- Fixed outer body of a wheel reducer. Heights run from the wheel hub's face.
- Holds 18 pins, 8 mm across and 23.8 long, on a 104 mm circle from height 26.1 to 49.9. Their position governs lost motion; each pushes outward with up to 4.6 kN over 12 mm.
- Lobes sweep to 103.2 mm across between the pins.
- Two bearing outer rings, 118 mm across: one backs at 26 facing the wheel; the other backs on a 1 mm spacer at 50.
- Lip seal 105 × 120 × 8 at 2 to 10.
- Frame: 128 H7 bore, shoulder at 27, 151 mm counterbore, ten M6 on a 141 mm circle.
- Motor adapter: 128 H7 bore up to 20 mm deep, clamped by the same screws; the joint must hold grease.
- Passes on 570 N m and 960 N m of tilt. Depots must be able to remove it.
- 3,000 a year.

Pins, bearings and frame all need to share one axis, so a single body carries every seat. Ductile iron suits it: 4.6 kN over 8 × 12 mm of groove is 48 MPa. It is sand cast, turned from both ends, fine bored for the pins, and its bearing seats are ground true to the grooves.

A shoulder from 26 to 50 mm backs both bearings. Its bore is 104 mm, the pins' own circle, so the grooves come out half round and the lobes pass with 0.4 mm to spare.

The flange is 150 mm across, inside the counterbore, and 20 mm thick. That leaves 1.3 mm of metal outside each 6.4 mm bolt hole, the price of the given bolt circle. Two M5 threads jack the body out of the frame.

On the motor side a groove 2.7 mm wide and 1.6 deep takes a 2 mm O-ring. The wall beneath it is 3.4 mm. Both spigots have tapered lead-ins.

CAD program (CadQuery, mm):

```python
"""Housing."""

import math
import cadquery as cq


def polar(radius, angle):
    return radius * math.cos(math.radians(angle)), radius * math.sin(math.radians(angle))


BREAK = 0.3  # broken edges
CHAMFER = 0.5  # flange rim, and upper edge of the shoulder's bore
BODY_D = 128  # both spigots, h7
FLANGE_D = 150
HOUSING_Z0 = 1  # the output face stands proud of the housing
FLANGE_Z0, FLANGE_Z1, HOUSING_Z1 = 27, 47, 64
LEAD_L, LEAD_W = 1.2, 0.6  # lead-in of the spigots
SPIGOT_FILLET = 0.5  # blend of the upper spigot into the flange
GROOVE_D, GROOVE_W, GROOVE_Z1, GROOVE_BREAK = 124.8, 2.7, 60, 0.2  # for an O-ring 122 x 2 against the motor adapter
BOLT_CIRCLE, BOLTS, BOLT_HOLE = 141, 10, 6.4  # ISO 273 fine, for M6
JACK_D, JACKS = 5, 2  # M5 jacking threads
JACK_ANGLE = -180 / BOLTS
SEAT_D = 118  # main bearing seats
RING_Z0, RING_Z1 = 26, 50  # the shoulder that holds the pins
SEAL_BORE = 120
SEAL_Z1 = 10
PINS, PIN_D, PIN_CIRCLE = 18, 8, 104
PIN_AT = [polar(PIN_CIRCLE / 2, k * 360 / PINS) for k in range(PINS)]
BOLT_AT = [polar(BOLT_CIRCLE / 2, k * 360 / BOLTS) for k in range(BOLTS)]
JACK_AT = [polar(BOLT_CIRCLE / 2, JACK_ANGLE + k * 360 / JACKS) for k in range(JACKS)]


def revolved(*points):
    """A solid of (radius, height) points, revolved about Z."""
    return cq.Workplane("XZ").polyline(points).close().revolve(360, (0, 0, 0), (0, 1, 0))


body, flange, seat, ring, seal = BODY_D / 2, FLANGE_D / 2, SEAT_D / 2, PIN_CIRCLE / 2, SEAL_BORE / 2
housing = revolved(
    (body - LEAD_W, HOUSING_Z0), (body, HOUSING_Z0 + LEAD_L), (body, FLANGE_Z0),
    (flange - CHAMFER, FLANGE_Z0), (flange, FLANGE_Z0 + CHAMFER), (flange, FLANGE_Z1 - CHAMFER), (flange - CHAMFER, FLANGE_Z1),
    (body, FLANGE_Z1), (body, HOUSING_Z1 - LEAD_L), (body - LEAD_W, HOUSING_Z1),
    (seat + BREAK, HOUSING_Z1), (seat, HOUSING_Z1 - BREAK), (seat, RING_Z1),
    (ring + CHAMFER, RING_Z1), (ring, RING_Z1 - CHAMFER), (ring, RING_Z0), (seat, RING_Z0),
    (seat, SEAL_Z1 + BREAK), (seat + BREAK, SEAL_Z1), (seal, SEAL_Z1),
    (seal, HOUSING_Z0 + LEAD_L), (seal + LEAD_W, HOUSING_Z0))
housing = (
    housing.edges("%CIRCLE")
    .filter(lambda e: abs(e.Center().z - FLANGE_Z1) < 0.01 and abs(e.radius() - body) < 0.01)
    .fillet(SPIGOT_FILLET)
)

# O-ring groove
groove_z0 = GROOVE_Z1 - GROOVE_W
housing = housing.cut(revolved(
    (GROOVE_D / 2, groove_z0), (body - GROOVE_BREAK, groove_z0), (body, groove_z0 - GROOVE_BREAK),
    (flange, groove_z0 - GROOVE_BREAK), (flange, GROOVE_Z1 + GROOVE_BREAK),
    (body, GROOVE_Z1 + GROOVE_BREAK), (body - GROOVE_BREAK, GROOVE_Z1), (GROOVE_D / 2, GROOVE_Z1)))

housing = housing.cut(
    cq.Workplane("XY", origin=(0, 0, RING_Z0))
    .pushPoints(PIN_AT).circle(PIN_D / 2)
    .extrude(RING_Z1 - RING_Z0)
)

# Bolt holes and jacking threads
housing = housing.cut(
    cq.Workplane("XY", origin=(0, 0, FLANGE_Z0))
    .pushPoints(BOLT_AT).circle(BOLT_HOLE / 2)
    .pushPoints(JACK_AT).circle(JACK_D / 2)
    .extrude(FLANGE_Z1 - FLANGE_Z0)
)
housing = (
    housing.edges("%CIRCLE")
    .filter(lambda e: abs(e.Center().z - FLANGE_Z1) < 0.01 and e.radius() < BOLT_HOLE)
    .chamfer(BREAK)
)

result = housing
```
